Light beams cross a moving shuttle to tell whether its magazines are out. Each of these posts holds one end of a beam, facing a partner 464 mm away.

- Datum: the shuttle plate's top face.
- Two M4 screws come up through the plate, 12 mm apart, in a line square to the beam.
- Beam height: 64 mm.
- Sensor: M12 barrel, 36 mm long, held by two nuts 17 mm across flats.
- Its lead may be tugged with 20 N.
- The shuttle stops at 2 m/s².
- Eight posts a year.

A piece of 20 x 10 mm aluminium flat does this with a saw, a drill and a tap; a bent bracket would need a foot beside it on the plate. The 20 mm width covers the sensor's nuts, which measure 19.6 mm over their corners. The 10 mm thickness leaves 3 mm of metal on each side of the M4 threads in the end face, and still lets the 36 mm barrel pass with room for both nuts.

The sensor hole is 12.5 mm, 64 mm up. The post ends 14 mm above that, so nearly 8 mm of metal closes the hole.

A 20 N tug at the sensor puts 1.3 N m on the foot. Even without the width that the two threads take, that is about 6 MPa. The threads are 10 mm deep. The post is anodised black.

CAD program (OpenSCAD, mm):

```openscad
// Short post.

$fn = 96;

POST_T = 10;
POST_W = 20;
POST_OVER = 14;
POST_PITCH = 12;
POST_H = 64;  // plate to beam; the magazines' rods break the beams, so a bank reads clear only when its last full magazine is out
SENSOR_HOLE = 12.5;
PITCH = 0.7;  // ISO coarse thread, M4
TAP_DRILL = 3.3;
BOTH = [-1, 1];
eps = 0.01;

// A hole that goes up from the origin, open at the bottom.
module hole(d, depth) {
    translate([0, 0, -eps])
        cylinder(d = d, h = depth + eps);
}

module blind_thread(m, depth) {
    hole(m, depth);
    hole(TAP_DRILL, depth + 3 * PITCH);
}

difference() {
    translate([-POST_T / 2, -POST_W / 2, 0])
        cube([POST_T, POST_W, POST_H + POST_OVER]);

    translate([0, 0, POST_H])
        rotate([0, 90, 0])
            cylinder(d = SENSOR_HOLE, h = POST_T + 2 * eps, center = true);

    for (s = BOTH)
        translate([0, s * POST_PITCH / 2, 0])
            blind_thread(4, 10);
}
```
